Two of these hubs, one on a servo motor's shaft and one on its encoder's, drive a plastic slider between them that lets the shafts sit slightly out of line without backlash. Each hub goes on a 5.98 mm shaft end, 4 mm long with a flat 2.45 mm from the axis, and seats on a face that is the datum; on the encoder side this is a bearing's inner ring, 8.2 mm outside, which takes 10 N while the outer ring must stay untouched. The slider, 20 mm across, lies from 4.5 to 7.5 mm, with notches open at its rim that start 4.2 mm from the axis and hold a 3 mm wide driver between a rigid flank and a spring finger at 8.4 mm; the opposite hub's face is at 8 mm, the torque is about 0.05 N m, and 20,000 hubs are needed a year.

The boss rises from one face, the lugs from the other, and the bore runs straight through, so the hub can be pressed along its axis and sintered, and 20,000 a year pays for the die. The bore comes out D-shaped with no further cutting. It has 0.05 mm all round for retaining compound, which passes the torque once it has set: 0.05 N m is 17 N at a radius of 3 mm, or 0.3 N/mm² over some 60 mm², and such compounds hold 10 N/mm² or more. The flat is the backstop; without the compound the hub could turn 1.7° either way before the flat stopped it.

The disc is 18 mm across. A boss 0.5 mm high and 8.2 mm wide at its face touches only the bearing's inner ring. Disc and boss together are 4 mm, the length of the shaft end.

Two lugs, 3 mm wide and 3 mm high, reach from 5 to 9 mm off the axis. They start 0.8 mm outside the notches' ends, so the slider can shift, and still pass under the finger at 8.4 mm. Their tips end at 7 mm, 1 mm short of the other hub. They overlap the slider by 2.5 mm, and 0.4 mm chamfers lead them into the notches.

CAD program (FreeCAD, mm):

```python
"""Coupling hub."""

import FreeCAD as App
import Part
from FreeCAD import Vector

BONDED_PLAY = 0.02
SMALL_BEARING = (6, 13, 5)
BOND = 0.05
COUPLING_D, COUPLING_T, COUPLING_BOSS_D, COUPLING_BOSS_H = 18, 4, 8.2, 0.5
TAIL_FLAT, LUG_W, LUG_H, LUG_FROM, LUG_LEAD = 2.45, 3, 3, 5, 0.4

TAIL_D = SMALL_BEARING[0] - BONDED_PLAY


def hub_bore():
    """A D-shaped hole, with room for retaining compound."""
    bore = Part.makeCylinder(TAIL_D / 2 + BOND, COUPLING_T)
    flat = Part.makeBox(TAIL_D, TAIL_D, COUPLING_T, Vector(TAIL_FLAT + BOND, -TAIL_D / 2, 0))
    return bore.cut(flat)


def hub_lugs():
    x, y = LUG_W / 2, COUPLING_D / 2 + 1
    top = COUPLING_T + LUG_H
    profile = Part.makePolygon([
        Vector(-x, -y, COUPLING_T),
        Vector(x, -y, COUPLING_T),
        Vector(x, -y, top - LUG_LEAD),
        Vector(x - LUG_LEAD, -y, top),
        Vector(-x + LUG_LEAD, -y, top),
        Vector(-x, -y, top - LUG_LEAD),
        Vector(-x, -y, COUPLING_T),
    ])
    bar = Part.Face(profile).extrude(Vector(0, 2 * y, 0))
    lugs = bar.common(Part.makeCylinder(COUPLING_D / 2, LUG_H, Vector(0, 0, COUPLING_T)))
    gap = Part.makeBox(2 * LUG_W, 2 * LUG_FROM, LUG_H, Vector(-LUG_W, -LUG_FROM, COUPLING_T))
    return lugs.cut(gap)


boss = Part.makeCone(COUPLING_BOSS_D / 2, COUPLING_BOSS_D / 2 + 0.1, COUPLING_BOSS_H)
disc = Part.makeCylinder(COUPLING_D / 2, COUPLING_T - COUPLING_BOSS_H, Vector(0, 0, COUPLING_BOSS_H))
hub = disc.multiFuse([boss, hub_lugs()]).removeSplitter()
hub = hub.cut(hub_bore())

result = hub
Part.show(result)
```
